Seen from outside, this piece is both orange legs of a goose decoy; its work is to hold the body down on a stake with at least 15 N and to draw it back after a gust swings it up to 25 degrees. It passes under a 7 mm peg that stands out from the 10 mm stake towards the tail, 92 mm above the stake's foot and sloping 8 degrees down, and rises to two slots in the belly at 204 mm, each 15 mm long and 7 mm wide, centred 14 mm behind the stake and about 82 mm to the side. Inside each slot it is held by a cross pin, 4 mm thick with a 3.2 mm waist 3 mm long, whose axis lies at 208.5 mm and 80 mm to the side. It lives in sun, rain and frost, is fitted by hand, and 3,000 are needed a year.

Legs that also pull have to be elastic, so this is one strip of orange EPDM, which stands weather and cold. A flat strip with two holes needs only a steel-rule die.

The path from pin to pin under the peg is 296 mm. The holes are 272 mm apart, so the strip stretches 9% when fitted. With about 36 mm² of section and a modulus of 3.5 MPa that gives 11 N a leg. The legs splay 34 degrees from vertical, so together they hold down with 2 x 11 x cos 34° = 18 N.

The thickness is 3 mm, to match the pin's waist. The width is 14 mm, which leaves 0.5 mm at each end of the slot, and narrows to 10 mm at the peg, where the strip has to lie clear of the stake. The holes are 3 mm and grip the 3.2 mm waist. About 18 mm of strip runs on past each hole.

CAD program (build123d, mm):

```python
"""Leg strap. Both legs: one elastic strip from thigh to thigh, as it lies under the peg. Buttoned on the toggles (the cross pins), its legs stretch and its holes lie inside the thighs.
z = 0 is the stake's foot. x = 0 is the middle of the slots, 14 mm behind the stake's axis, and +x points to the tail."""

import math
from build123d import *

BELLY_Z = 204
BODY_WALL = 2.5
PEG_Z = 92
PEG_SLOPE = 8
PEG_D = 7
STRAP_X, STRAP_Y, STRAP_W, STRAP_T = 14, 80, 14, 3
STRAP_BEND, STRAP_KNEE = PEG_D / 2, BELLY_Z - 1
WAIST_X, WAIST_W = 10.5, 10  # the strap narrows to the peg
STRAP_SHORT = 12  # each hole is punched this much short of its toggle, so that the strap pulls; it is drawn unstretched, so its holes lie below the slots here
STRAP_BED = 0.7  # it beds on the sloping peg, and is drawn this much into it
STRAP_LOOP = PEG_Z - WAIST_X * math.tan(math.radians(PEG_SLOPE)) + STRAP_BED
TOGGLE_D = 4
STRAP_HOLE = 3
STRAP_CORNER = 4
TOGGLE_Z = BELLY_Z + BODY_WALL + TOGGLE_D / 2
STRAP_TOP = TOGGLE_Z + 6

middle = STRAP_BEND + STRAP_T / 2
knee, waist = STRAP_Y - middle, (WAIST_X - STRAP_X, WAIST_W)
splay = math.atan2(knee, STRAP_KNEE - STRAP_LOOP)
below_knee = STRAP_SHORT - (TOGGLE_Z - STRAP_KNEE) - splay * middle
widths = [(*waist, 0), (*waist, STRAP_LOOP), (0, STRAP_W, STRAP_KNEE), (0, STRAP_W, STRAP_TOP)]
with BuildPart() as strap:
    with BuildSketch(Plane.YZ):
        centres = Polygon((0, STRAP_LOOP), (knee, STRAP_KNEE), (knee, STRAP_TOP + 10), (-knee, STRAP_TOP + 10), (-knee, STRAP_KNEE), align=None, mode=Mode.PRIVATE)
        offset(centres, STRAP_BEND + STRAP_T, mode=Mode.ADD)
        offset(centres, STRAP_BEND, mode=Mode.SUBTRACT)
    extrude(amount=STRAP_W, both=True)
    with BuildSketch(Plane.XZ) as side:
        Polygon(*((x + w / 2, z) for x, w, z in widths), *((x - w / 2, z) for x, w, z in widths[::-1]), align=None)
        fillet(side.vertices().group_by(Axis.Y)[-1], STRAP_CORNER)
    extrude(amount=2 * STRAP_Y, both=True, mode=Mode.INTERSECT)
    for way in (-1, 1):  # holes for the toggles
        with Locations(Location((0, way * knee, STRAP_KNEE), (-way * math.degrees(splay), 0, 0))), Locations((0, way * middle, -below_knee)):
            Cylinder(STRAP_HOLE / 2, 2 * STRAP_T, rotation=(90, 0, 0), mode=Mode.SUBTRACT)

result = strap.part
```
